This is the lower half of a mopping robot's removable tank; a flat cover closes it at 25.3 mm. Coordinates: robot's centre, y rearward, heights from the floor.

- Hold at least 0.25 litres, and survive being knocked in a sink.
- Bay: x within ±139.8, y from 64.8, inside the robot's radius of 171. Two ledges carry the cover's rim; they reach in to x = ±136.5 from y = 70 to 94, at heights of 22.3 to 25.2 mm.
- The mop plate lies below 6 mm, and from y = 78 forward turns up by 30 degrees. Its four hooks, 6.3 wide at 6 mm and 4.8 at their tips, rise to 18 mm at (±118, 82), facing forward, and (±38, 138), facing rearward. Their 0.75 mm barbs catch at 15 mm.
- Water leaves at (±32, 84) and (±96, 84) through pressed-in valves of 3 mm, 4.4 long. Air at 2 kPa drives it. The plate has a hole of 6.6 mm under each valve.
- The cover's pedal, 15 wide at x = −62, lies behind y = 143, on a tongue that springs from y = 118. Its underside moves down from 14.4 mm; stop it above 8 mm.
- A roller needs 12 mm of height between x = −22 and 22, behind y = 152.
- 100,000 a year.

Polycarbonate stands knocks in the sink and welds to a cover of the same plastic. The weld matters, as 2 kPa on about 205 cm² lifts the cover with 41 N.

The tank is an open tray with 2 mm walls, injection moulded, and fills the bay between the ledges, to a radius of 169.5 mm. Its floor is at 6 mm and turns up with the plate. About 205 cm² × 17.3 mm is 0.35 litres; the ramp, notch and shafts leave 0.32.

The plate's hooks must not pierce the water, so each enters a dry shaft with a ledge at 15 mm. The mould's halves meet at these ledges, and no slide is needed. The outlets are short tubes that reach down to 3.2 mm and shield the valves' tips.

A slot 19 mm wide clears the pedal, and a bar across it at 9 mm stops the pedal. The slot's walls lean for the mould's lower half, but above the bar only the upper half can form them, and for it the same lean would be an undercut of 0.17 mm a side. So over the bar the slot widens upward, from 19.4 mm at the bar to 19.7 mm at the rim, where its walls are still 1.6 mm thick. The front and rear edges of this recess lean by 3.5 degrees, so that the mould's halves shut on each other there without scraping. A notch at the rear clears the roller. A rib in the middle slows sloshing.

The model, in CadQuery:

```python
"""Water tank."""

import math
import cadquery as cq

DRAFT = 0.6
SHUT_OFF = 3.5  # lean of the edges along which the halves of a mould shut on each other
SMALL_COVE = 1
RIB_COVE = 0.6
TANK_X, TANK_Y, TANK_R, TANK_Z, TANK_TOP, TANK_WALL = 136, 65.4, 169.5, 6, 25.3, 2  # it holds 0.32 l
TANK_LATCH_X = -62
TANK_LATCH_ROOT = 118
TANK_BARB_Y = 140
LATCH_STOP_Z = 9
VALVE = dict(flange=4.6, thick=0.6, body=3, length=4.4)  # duckbill
DRIPS = [(x, 84) for x in (-96, -32, 32, 96)]
CLIPS, CLIP_Z = [(-118, 82, -1), (118, 82, -1), (-38, 138, 1), (38, 138, 1)], 15  # the mop plate's hooks and the way along y that each faces
NOTCH_Y = 152
MOP_Z = 3
MOP_BEND_Y, MOP_BEND_R, MOP_RAMP = 78, 12, 30  # cloth, plate and tank turn up in front, to ride over sills

floor = TANK_Z + TANK_WALL


def polar(radius, angle, centre=(0, 0)):
    return centre[0] + radius * math.cos(math.radians(angle)), centre[1] + radius * math.sin(math.radians(angle))


def prism(places, length, width, r, z0, z1, draft=DRAFT):
    """Rounded rectangles extruded from z0 to z1. They narrow on their way by the draft (widen, if negative)."""
    plan = cq.Sketch().rect(length, width).vertices().fillet(r)
    return cq.Workplane("XY", origin=(0, 0, z0)).pushPoints(places).placeSketch(plan).extrude(z1 - z0, taper=draft)


def footed(walls, radius):
    """Walls that stand on the floor, with a fillet round their roots."""
    level = floor - 0.02
    plate = cq.Workplane("XY", origin=(0, 120, level - 10)).box(320, 320, 10, centered=(True, True, False))
    roots = cq.selectors.BoxSelector((-140, 60, level - 0.01), (140, 180, level + 0.01))
    return plate.union(walls).edges(roots).fillet(radius).cut(plate)


def water_plan(inset=0):
    """The room inside the tank, with its corners rounded."""
    wall = TANK_WALL + inset
    front, root = TANK_Y + wall, TANK_LATCH_ROOT - 1 - wall
    gap_corners = cq.selectors.BoxSelector((TANK_LATCH_X - 15, root - 1, -1), (TANK_LATCH_X + 15, root + 1, 1))
    return (
        cq.Sketch()
        .push([(0, (front + 200) / 2)])
        .rect(2 * (TANK_X - wall), 200 - front)
        .reset()
        .circle(TANK_R - wall, mode="i")
        .push([(TANK_LATCH_X, (root + 190) / 2)])
        .rect(2 * (9.5 + wall), 190 - root, mode="s")
        .reset()
        .vertices(-gap_corners)
        .fillet(2 - inset)
        .reset()
        .vertices(gap_corners)
        .fillet(2 + wall)
        .reset()
    )


def above_mop(z):
    """All above the line that runs at this height and turns up in front."""
    bend = (MOP_BEND_Y, MOP_BEND_R)
    return (
        cq.Workplane("YZ", origin=(-150, 0, 0))
        .polyline([bend, (200, MOP_BEND_R), (200, 80), polar(60, 180 - MOP_RAMP, bend)])
        .close()
        .offset2D(MOP_BEND_R - z)
        .extrude(300)
    )


def at_clips(y0, y1):
    """The middle of a stretch from y0 to y1 at each of the mop plate's hooks; its +y is the way that the hook faces."""
    return [(x, y + way * (y0 + y1) / 2) for x, y, way in CLIPS]


def tail(grow, z0, z1):
    corners = [(-30 - grow, 175), (-22 - grow, NOTCH_Y - grow), (22 + grow, NOTCH_Y - grow), (30 + grow, 175)]
    plan = cq.Sketch().polygon(corners + corners[:1]).vertices("<Y").fillet(3 + grow)
    return cq.Workplane("XY", origin=(0, 0, z0)).placeSketch(plan).extrude(z1 - z0, taper=DRAFT)


# the water, narrower at the floor by the draft
water_top, water_bottom = TANK_TOP + 0.1, floor - 1
lean = (water_top - water_bottom) * math.tan(math.radians(DRAFT))
water = (
    cq.Workplane("XY")
    .placeSketch(
        water_plan(lean).moved(cq.Location(cq.Vector(0, 0, water_bottom))),
        water_plan().moved(cq.Location(cq.Vector(0, 0, water_top))),
    )
    .loft(ruled=True)
    .intersect(above_mop(floor))
)
# round the floor's rim, but not the two long lines where it bends
water = (
    water.faces()
    .filter(lambda f: f.normalAt().z < -0.5)
    .edges()
    .filter(lambda e: e.Length() < 100 or abs(e.Center().y - MOP_BEND_Y + 1) > 2)
    .fillet(SMALL_COVE)
)
water = water.cut(footed(tail(TANK_WALL, TANK_Z, 12.5 + TANK_WALL), SMALL_COVE))
water = (
    water.edges()
    .filter(lambda e: abs(e.Center().z - 12.5 - TANK_WALL) < 1e-3 and e.Center().y > TANK_R - 2 * TANK_WALL)
    .fillet(SMALL_COVE)
)

tank = (
    cq.Workplane("XY", origin=(0, 0, TANK_TOP))
    .circle(TANK_R)
    .extrude(TANK_Z - 1 - TANK_TOP, taper=DRAFT)
    .intersect(prism([(0, (TANK_Y + 200) / 2)], 2 * TANK_X, 200 - TANK_Y, 4, TANK_TOP, TANK_Z - 1))
    .cut(prism([(TANK_LATCH_X, (TANK_LATCH_ROOT - 1 + 190) / 2)], 19, 191 - TANK_LATCH_ROOT, 2, TANK_TOP, TANK_Z - 1, -DRAFT))
    .intersect(above_mop(TANK_Z))
    .cut(water)
    .cut(tail(0, TANK_Z - 0.1, 12.5).faces(">Z").edges().fillet(SMALL_COVE))
)

baffle = cq.Workplane("XY", origin=(0, 104, floor - 0.1)).rect(1.8, 44).extrude(TANK_TOP - floor + 0.1, taper=DRAFT)
tank = tank.union(footed(baffle, RIB_COVE))

latch_stop = cq.Workplane("XY", origin=(TANK_LATCH_X, TANK_BARB_Y + 9, TANK_Z)).box(
    21, 2.4, LATCH_STOP_Z - TANK_Z, centered=(True, True, False)
)
# over the bar the slot widens upward, for the steel that reaches down to it
rise = TANK_TOP + 0.1 - LATCH_STOP_Z
stop_recess = (
    cq.Workplane("XY", origin=(TANK_LATCH_X, TANK_BARB_Y + 9, LATCH_STOP_Z))
    .rect(19.4, 2.4)
    .workplane(offset=rise)
    .rect(19.4 + 2 * rise * math.tan(math.radians(DRAFT)), 2.4 + 2 * rise * math.tan(math.radians(SHUT_OFF)))
    .loft(ruled=True)
)
tank = tank.union(latch_stop).cut(stop_recess)

# dry shafts, each with a ledge for a hook of the mop plate
shafts = prism(at_clips(-4.7, 3.2), 10.8, 7.9, 1.5, TANK_TOP, floor - 0.1, -DRAFT)
tank = (
    tank.union(footed(shafts, RIB_COVE))
    .cut(prism(at_clips(-3, 0.15), 7.4, 3.15, RIB_COVE, CLIP_Z, TANK_Z - 0.1, -DRAFT))
    .cut(prism(at_clips(-3, 1.5), 7.4, 4.5, RIB_COVE, CLIP_Z, TANK_TOP + 0.1, -DRAFT))
)

# four outlets, each shielding a duckbill valve
outlets = cq.Workplane("XY", origin=(0, 0, MOP_Z + 0.2)).pushPoints(DRIPS).circle(5.2 / 2).extrude(TANK_Z - MOP_Z - 0.1)
bores = (
    cq.Workplane("XY", origin=(0, 0, MOP_Z))
    .pushPoints(DRIPS)
    .circle((VALVE["body"] - 0.1) / 2)
    .extrude(floor + 0.1 - MOP_Z)
)
tank = tank.union(outlets).cut(bores)

result = tank
```
